Dust and splashes must not get between a motor's rear bell and the drive frame screwed to it. This seal fills that joint. Positions are from the shaft axis, seen from the rear, y up.

A metal seat on the bell, 55 mm across, holds the two faces 0.8 mm apart and carries the clamping force. The frame's front face measures 87.8 × 64.8 about the axis, with a neck 57.8 wide up to y = 42.4 and a foot 68.8 wide down to y = −42.4. The bell's face is 85 square with scooped corners.

The winding's connector, 9.4 mm square and turned 22.5°, passes through the joint at (12.4, −30.0). Bell and frame have a round hole of 14.6 there, and the seat is notched to a 10.5 radius about it. Motor air must not reach the drive through this hole. The bell reaches 90 °C. We build 6,000 a year.

The seat carries the load, so the seal only has to be soft and fill 0.8 mm. Closed-cell foam, 1.2 thick, is squeezed by a third. It must be silicone: at the bell's 90 °C, polyethylene foam would stay flat and stop sealing. A flat shape suits a steel-rule die, which needs little tooling for 6,000 pieces.

The outline follows the frame's front face, so the foam covers all of the joint. Inside, a 56 mm opening clears the 55 mm seat by 0.5 all round; foam caught on the seat would tilt the frame.

At the connector a round tongue of 10 mm radius fills the seat's notch. It is clamped over 2.7 mm outside the 14.6 hole, and reaches inward across the hole to the connector. Its square opening is 8.4, which is 0.5 tighter on each side than the connector, so that the foam grips it and closes the way between motor and drive. A steel-rule die holds about ±0.4 in foam: an opening of 9.1 could come out at 9.5 and leave a slit of 0.05 on each side, while 8.4 comes out at 8.8 at its widest and still grips by 0.3 on each side.

The part in OpenSCAD (millimetres):

```openscad
// Motor gasket.

$fn = 192;

STOCK = 0.5;  // clearance between the foam and the bell's seat
CAST_FILLET = 1;
GASKET_T = 1.2;
FLANGE_W = 86;
AXIS_Z = FLANGE_W / 2;
SCOOP_R = 6;
PAD_D = 55;
LEAD_R = 32.5;
LEAD_ANGLE = 292.5;
// the tongue's radius, and how much tighter its opening is on each side than the winding's connector
LEAD_LIP_R = 10;
LEAD_GRIP = 0.5;
SHOULDER_W = 89;
SHOULDER_H = 66;
SHOULDER_R = 5;
NECK_W = 59;
SINK_W = 70;
SINK_R = 2.5;
WINDING_PITCH = 4.2;
WINDING_ROWS = 2;
WINDING_WIDTH = 9.4;
WINDING_WALL = 0.5;
eps = 0.01;

function polar(radius, angle) = [radius * cos(angle), radius * sin(angle)];

LEAD_AT = polar(LEAD_R, LEAD_ANGLE);

function header_length(ways) = ways / WINDING_ROWS * WINDING_PITCH + 2 * WINDING_WALL;

module round_outer(r) {
    offset(r = r) offset(delta = -r) children();
}

module round_inner(r) {
    offset(r = -r) offset(delta = r) children();
}

module rounded_rectangle(w, h, r) {
    offset(r = r) square([w - 2 * r, h - 2 * r], center = true);
}

// The rear bell's seat for the frame, notched for the gasket round the winding's header.
module pad_outline(grow = 0) {
    round_outer(2 * CAST_FILLET + grow)
        difference() {
            circle(PAD_D / 2 + grow);
            translate(LEAD_AT) circle(LEAD_LIP_R + STOCK - grow);
        }
}

// The frame's outline: shoulders behind the motor, a neck above and a foot below.
module frame_outline(inset = 0) {
    reach = AXIS_Z - inset;
    round_inner(2 + inset) {
        round_inner(SCOOP_R - 1 + inset / 2) {
            rounded_rectangle(SHOULDER_W - 2 * inset, SHOULDER_H - 2 * inset, SHOULDER_R - inset);
            translate([0, reach / 2])
                rounded_rectangle(NECK_W - 2 * inset, reach, SINK_R);
        }
        translate([0, -reach / 2])
            rounded_rectangle(SINK_W - 2 * inset, reach, SINK_R);
    }
}

module motor_gasket_outline() {
    difference() {
        frame_outline(0.6);
        pad_outline(STOCK);
        translate(LEAD_AT)
            rotate(LEAD_ANGLE)
                square([header_length(4) - 2 * LEAD_GRIP, WINDING_WIDTH - 2 * LEAD_GRIP], center = true);
    }
}

linear_extrude(GASKET_T) motor_gasket_outline();
```
